This is the moving core of a disc horn's magnet, carried by the diaphragm. Datum: the diaphragm's pole-side face and the horn's axis.

- In front it holds a stack with 5.2 mm holes: diaphragm 0.35 mm, 14 mm spacer 2.0, tone disc 0.8, washer 1.0 mm. Up to 1.3 mm is free beyond the washer.
- The fixed pole's face, 11.5 mm across, is 12.56 mm behind the datum. The resting gap is 0.45 mm.
- From 7.9 mm on, the core runs in a 12 mm plastic bore without touching.
- It carries a phenolic collar, 18 mm outside, 11.1 mm bore, 1.4 mm thick, with its rear face 4.61 mm from the datum.
- A live spring tongue behind the collar comes within 7.1 mm of the axis. Keep 0.5 mm clear.
- Magnetic pull needed: over 60 N.
- It strikes the pole 450 times a second.
- 500,000 a year.

The core must carry flux, take blows and be riveted at one end, so it is low-carbon heading steel C10C, cold headed and zinc plated.

A 10 mm core pulls about 80 N at 1.6 T. It has 1 mm of air all round in the plastic bore. Being 1.5 mm smaller than the pole, it still faces solid metal when it sits up to 0.75 mm off centre. Its length behind the datum is 12.11 mm, which leaves the 0.45 mm gap.

A 14 mm flange, as wide as the spacer, grips the diaphragm equally on both sides. It is 3.21 mm thick, so the 1.4 mm collar on it ends at 4.61 mm. The collar sits on an 11 mm seat, staked out to 12.2 mm over its bore. That edge stays 1 mm from the live tongue.

In front, the tail swells to fill the 5.2 mm holes through the 4.15 mm stack. Its head is 7.5 mm across and 1.2 mm high, inside the free 1.3 mm.

The part in CadQuery (millimetres):

```python
"""Armature."""

import cadquery as cq

WALL = 1
CHAMBER_H = 9
BOSS_H = 21
GASKET_SQUEEZED = 0.36
WASHER_T = 1
TAIL_HOLE = 5.2
UPSET_H = 1.2
DIMPLE_D = 2
DIMPLE_H = 1.8
POLE_L = 7
CORE_D, ARMATURE_UPSET_D = 10, 7.5
AIR_GAP, LOST_MOTION = 0.45, 0.05  # the stroke, and its part before the collar meets the spring
COLLAR_T = 1.4
COLLAR_SEAT_D, STAKE_D, STAKE_H = 11, 12.2, 0.4  # the seat is staked over the collar
DIAPHRAGM_T = 0.35
DISH_H = 0.8
DISC_T = 0.8
CROWN_H = 2.3
CLAMP_D, DISC_SPACER_T = 14, 2  # the armature's flange and the spacer clamp the diaphragm
BASE_T = 2
SPRING_T = 0.4
LEAF_STEP = 0.5
HUB_Z = CROWN_H + DISC_T + DISC_SPACER_T + DIAPHRAGM_T
DIAPHRAGM_Z = HUB_Z - DIAPHRAGM_T - DISH_H
FLANGE_Z = DIAPHRAGM_Z + DIAPHRAGM_T + GASKET_SQUEEZED
SHELF_Z, BOSS_Z = FLANGE_Z + CHAMBER_H, FLANGE_Z + BOSS_H
POLE_Z = BOSS_Z - WALL - POLE_L
SPRING_Z = SHELF_Z - WALL - BASE_T - SPRING_T
COLLAR_Z = SPRING_Z - LEAF_STEP - LOST_MOTION - COLLAR_T
ARMATURE_GRIP = HUB_Z - CROWN_H + WASHER_T


def section(*corners):
    """Half section to revolve: (r, z)."""
    return cq.Workplane("XZ").polyline(corners).close()


def riveted_tail(grip, head_d):
    return (
        section((0, 0), (TAIL_HOLE / 2, 0), (TAIL_HOLE / 2, grip), (head_d / 2, grip),
                (head_d / 2, grip + UPSET_H - 0.3), (head_d / 3, grip + UPSET_H), (0, grip + UPSET_H))
        .revolve(360, (0, 0, 0), (0, 1, 0))
        .edges(cq.selectors.RadiusNthSelector(-1)).edges(">Z").fillet(0.3)
        .faces(">Z").workplane(origin=(0, 0, 0)).hole(DIMPLE_D, DIMPLE_H)
    )


seat, lip, face = HUB_Z - COLLAR_Z, HUB_Z - COLLAR_Z - COLLAR_T, HUB_Z + AIR_GAP - POLE_Z
armature = (
    section((0, 0), (CLAMP_D / 2, 0), (CLAMP_D / 2, seat), (COLLAR_SEAT_D / 2, seat), (COLLAR_SEAT_D / 2, lip),
            (STAKE_D / 2, lip), (STAKE_D / 2, lip - STAKE_H), (CORE_D / 2, lip - STAKE_H), (CORE_D / 2, face), (0, face))
    .revolve(360, (0, 0, 0), (0, 1, 0))
    .edges(cq.selectors.RadiusNthSelector(-1)).fillet(0.3)
    .faces("<Z").edges().fillet(0.3)
    .union(riveted_tail(ARMATURE_GRIP, ARMATURE_UPSET_D))
)

result = armature
```
